Please design the housing for the last reducer and tool bearing of a painting robot's wrist. Zero is the front face of the wrist housing it joins; forward is positive.

- Wrist housing: M58x1.5 internal thread from 0 to −11 mm, then a 55 mm bore from −14 to −25. It is about 73 mm across at its front. An M4 set screw in its side, at −17.5 mm, locks what is screwed in.
- Reducer: fixed ring 50 × 6 mm, front face at −6.5 mm, six 3.5 mm holes on a 44 mm circle. A bearing carrier of the same diameter lies behind it, back to −20.5. Its 35.5 mm cup flexes inside, up to 12 mm.
- Spindle nut: 32 mm across, 13 to 19 mm.
- Crossed roller bearing: 41 mm outside, 19 to 27 mm, held by a cap with an M45x1.5 thread and a 52 mm shoulder at 36.2 mm.

Peak torque 14.8 N m; tool 5 kg. Grease inside must be drainable. Paint and solvent outside. 300 a year.

Everything here shares one axis, so the nose is a turned part. I use 6061-T6 bar, with paint on the outside.

The rear pilot is 54.94 mm and centres the nose in the 55 mm bore. The M58x1.5 thread ahead of it pulls the 73 mm shoulder against the housing, so no screw heads show outside to collect paint. The reducer's torque also works to unscrew it, so the thread goes in with locking sealant, and the housing's set screw bears on the pilot. At only 3 N/mm², the sealant on the 7 mm of engaged thread holds about 110 N m, against a peak of 14.8. It also keeps grease in and solvent out.

A 50 mm counterbore takes the carrier and the reducer's ring. It ends at a face with six M3 threads. The room ahead is 38 mm, which clears the flexing cup by about 1 mm all round. It narrows to 36 mm to form a shoulder for the 41 mm bearing seat, and the cap's thread follows.

Outside, the nose tapers from 73 to 52 mm and ends 0.2 mm short of the cap's shoulder, so that the cap clamps the bearing. That still leaves 3.5 mm round the cap's thread, and 2.9 mm under the groove that marks the tool's zero. A plugged M6 port drains the grease, and a 5 mm hole takes a pin spanner.

The turned part comes without that groove: the threads decide at what angle the nose comes to rest, so a groove cut beforehand could end up anywhere round the axis. It is cut once the nose is tight for good, in line with the housing's set screw, 2 mm wide, 5 mm long and 0.6 mm deep at the front edge.

The model, in build123d:

```python
"""Wrist nose. Forward is +z; the front face of the wrist housing, which is zero in the brief, is at z = 55."""

import math
from collections import namedtuple
from build123d import *

def circle_of(across, angles, centre=(0, 0), start=0):
    """Points on a bolt circle: a number of them evenly spaced, or one at each angle given."""
    angles = [start + 360 * k / angles for k in range(angles)] if isinstance(angles, int) else angles
    return [(centre[0] + across / 2 * math.cos(math.radians(a)), centre[1] + across / 2 * math.sin(math.radians(a))) for a in angles]


CENTRE = (0, 0)
LEAD_IN = 0.5
SLIP = 0.03
PITCH = {3: 0.5, 4: 0.7, 5: 0.8, 6: 1, 8: 1.25, 10: 1, 12: 1, 20: 1, 25: 1, 28: 1, 45: 1.5, 58: 1.5}
NOSE_SEAM = 55
SPINDLE_BACK = 67
TWIST_BEARING = 74
NOSE_END = 91
NOSE_THREAD, CAP_THREAD, TWIST_ROLLER = 58, 45, (25, 41, 8)
CUP_RING = 50
CUP_RING_WIDTH = 6
CUP_LENGTH = 24.5
CUP_ROOM = 38
CUP_SCREWS = circle_of(44, 6)
Port = namedtuple("Port", "side at skin seat room way")  # for grease: the levels of the outside, the seat and the room, and the drill that leads there
NOSE_OUTLET = Port("-X", (0, 64), -36, -32, -18, 4)
ON = (Align.CENTER, Align.CENTER, Align.MIN)
CUT = Mode.SUBTRACT
Cut = namedtuple("Cut", "kind d top bottom at rough", defaults=(0,))
Turned = namedtuple("Turned", "outside inside threads", defaults=((), ()))  # rows of (diameter, z), with a third number for a ball about z = 0


def sign(side):
    return -1 if side[0] == "-" else 1


def point(side, at, level):
    return Vector({"X": (level, at[0], at[1]), "Y": (at[0], level, at[1]), "Z": (at[0], at[1], level)}[side[-1]])


def way(side):
    return point(side, CENTRE, sign(side))


def across(side, level):
    return {"X": Plane.YZ.offset(level), "Y": Plane.XZ.offset(-level), "Z": Plane.XY.offset(level)}[side[-1]]


def seat(side, level=0, at=CENTRE, turn=0):
    """A place on that side, with its z pointing out of it."""
    return Plane(point(side, at, level), across(side, 0).x_dir, way(side)).location * Rot(0, 0, turn)


def belt_arcs(circles, inset=0):
    """Centre, radius and the two end angles of each arc of an outline."""
    leave = [math.atan2(b[1] - a[1], b[0] - a[0]) - math.acos((a[2] - b[2]) / math.dist(a[:2], b[:2])) for a, b in zip(circles, circles[1:] + circles[:1])]
    return [(c[:2], c[2] - inset, leave[k - 1], leave[k - 1] + (leave[k] - leave[k - 1]) % math.tau) for k, c in enumerate(circles)]


def belt(circles, inset=0):
    if len(circles) == 1:
        return Face(Wire.make_circle(circles[0][2] - inset, Plane(origin=circles[0][:2], x_dir=(0.6, -0.8, 0))))
    arcs = [[Vector(c) + Vector(math.cos(a), math.sin(a)) * r for a in (a0, (a0 + a1) / 2, a1)] for c, r, a0, a1 in belt_arcs(circles, inset)]
    return Face(Wire([e for arc, then in zip(arcs, arcs[1:] + arcs[:1]) for e in (Edge.make_three_point_arc(*arc), Edge.make_line(arc[2], then[0]))]))


def steps(start, *lands):
    """Rows of a stepped shaft or bore: from start, each land is (diameter, where it ends)."""
    ends = [start] + [z for _, z in lands]
    return [row for (d, z), before in zip(lands, ends) for row in ((d, before), (d, z))]


def broken(rows, bore=False):
    """The rows with a lead-in on each square edge that stands out."""
    beyond = 1000 if bore else 0
    full, out = [(beyond, rows[0][1]), *rows, (beyond, rows[-1][1])], []
    for a, b, c in zip(full, full[1:], full[2:]):
        flat, land = (a, c) if a[1] == b[1] else (c, a)
        drop = (flat[0] - b[0]) * (1 if bore else -1)
        if b[0] and flat[1] == b[1] and land[0] == b[0] and drop >= (1.9 if b[0] < 45 else 3.5) and abs(land[1] - b[1]) >= 1.9:
            edge = 0.3 if b[0] < 45 else LEAD_IN
            pair = [(b[0] + 2 * edge * (1 if bore else -1), b[1]), (b[0], b[1] + math.copysign(edge, land[1] - b[1]))]
            out += pair if flat is a else pair[::-1]
        else:
            out.append(b)
    return out


def section(rows):
    """Half the section of a round body, from rows of (diameter, z)."""
    edges = []
    for a, b in zip(rows, rows[1:] + rows[:1]):
        p, q = Vector(a[0] / 2, 0, a[1]), Vector(b[0] / 2, 0, b[1])
        if len(b) > 2:
            edges.append(Edge.make_three_point_arc(p, (p + q).normalized() * b[2], q))
        elif (p - q).length > 1e-6:
            edges.append(Edge.make_line(p, q))
    return Face(Wire(edges))


def spun(rows, mode=Mode.ADD, place=Location()):
    revolve(place * section(rows), Axis.Z.located(place), mode=mode)


def turned(shape):
    inside = [r for r in broken(shape.inside, bore=True)] if shape.inside else [(0, shape.outside[0][1]), (0, shape.outside[-1][1])]
    spun(broken(shape.outside) + inside[::-1])


def drill(d, top, bottom, at):
    return Cut("drill", d, top, bottom, at)


def sink(d, top, bottom, at):
    return Cut("sink", d, top, bottom, at)


def tap(size, top, bottom, at):
    return Cut("tap", size, top, bottom, at)


def grease_way(port, spot=8):
    return [sink(spot, port.skin, port.seat, [port.at]), tap(6, port.seat, port.seat - sign(port.side) * 8, [port.at]), drill(port.way, port.seat, port.room, [port.at])]


def sides(cuts):
    """A key is a side, or (side, x, y, z) for one that is turned by those angles."""
    return [(key, Location(), work) if isinstance(key, str) else (key[0], Rot(*key[1:]), work) for key, work in cuts.items()]


def pilot_drill(cut):
    """Diameter of the drill before a tap or reamer, and how far it goes past them."""
    return (round(cut.d - PITCH[cut.d], 2), 2.5 * PITCH[cut.d]) if cut.kind == "tap" else (round(cut.d - 0.2, 1), 0.6)


def machined(cuts):
    holes = []
    for side, tilt, work in sides(cuts):
        for cut in work:
            depth = abs(cut.top - cut.bottom)
            if cut.kind in ("face", "pocket"):
                extrude(tilt * (across(side, cut.bottom) * belt(cut.at)), depth, Plane(tilt * seat(side)).z_dir, mode=CUT)
                continue
            places = [tilt * seat(side, cut.bottom, p, 7) for p in cut.at]
            if cut.kind == "spigot":
                spun([(cut.d, 0), (cut.rough, 0), (cut.rough, depth), (cut.d - 2 * LEAD_IN, depth), (cut.d, depth - LEAD_IN)], CUT, places[0])
            elif cut.kind == "bore":
                spun([(0, 0), (cut.d, 0), (cut.d, depth - LEAD_IN), (cut.d + 2 * LEAD_IN, depth), (0, depth)], CUT, places[0])
            elif cut.kind == "lead_in":
                spun([(0, -2 * LEAD_IN), (cut.d - 2 * LEAD_IN, -2 * LEAD_IN), (cut.d + 2 * LEAD_IN, 0), (0, 0)], CUT, places[0])
            elif cut.kind in ("recess", "sink"):
                with Locations(*places):
                    Cylinder(cut.d / 2, depth, align=ON, mode=CUT)
            else:
                core, past = (cut.d, 0) if cut.kind == "drill" else pilot_drill(cut)
                hole = Solid.revolve(section([(0, -past), (core, -past), (core, 0), (cut.d, 0), (cut.d, depth), (0, depth)]), 360, Axis.Z)
                holes += [place * hole for place in places]
    if holes:
        add(holes, mode=CUT)


CUP_MOUTH = SPINDLE_BACK - CUP_LENGTH
CUP_SEAT = CUP_MOUTH + CUP_RING_WIDTH
NOSE_ROOT = 73
NOSE_TIP = 52
NOSE_PILOT = 55
NOSE_BACK = 34
TWIST_BEARING_END = TWIST_BEARING + TWIST_ROLLER[2]
NOSE_SHAPE = Turned([*steps(NOSE_BACK, (NOSE_PILOT - 2 * SLIP, NOSE_SEAM - 10), (NOSE_THREAD, NOSE_SEAM - 3), (NOSE_THREAD - 2.4, NOSE_SEAM)), (NOSE_ROOT, NOSE_SEAM), (NOSE_TIP, NOSE_END)],
                    steps(NOSE_BACK, (CUP_RING, CUP_SEAT), (CUP_ROOM, TWIST_BEARING - 4), (36, TWIST_BEARING), (TWIST_ROLLER[1], TWIST_BEARING_END - 1), (CAP_THREAD + 0.4, TWIST_BEARING_END + 2), (CAP_THREAD, NOSE_END)),
                    [(NOSE_THREAD, NOSE_SEAM - 10, NOSE_SEAM - 3, True), (CAP_THREAD, NOSE_END, TWIST_BEARING_END + 2, False)])
NOSE_CUTS = {"-Z": [tap(3, CUP_SEAT, CUP_SEAT + 7, CUP_SCREWS)], "-X": grease_way(NOSE_OUTLET),
             "+Y": [sink(5, NOSE_ROOT / 2, NOSE_ROOT / 2 - 7, [(0, NOSE_SEAM + 7)])]}  # for a pin spanner; the groove that marks the tool's zero is cut once the nose is tight in its housing
shape = NOSE_SHAPE
cuts = NOSE_CUTS

with BuildPart() as piece:
    turned(shape)
    machined(cuts or {})

result = piece.part
```
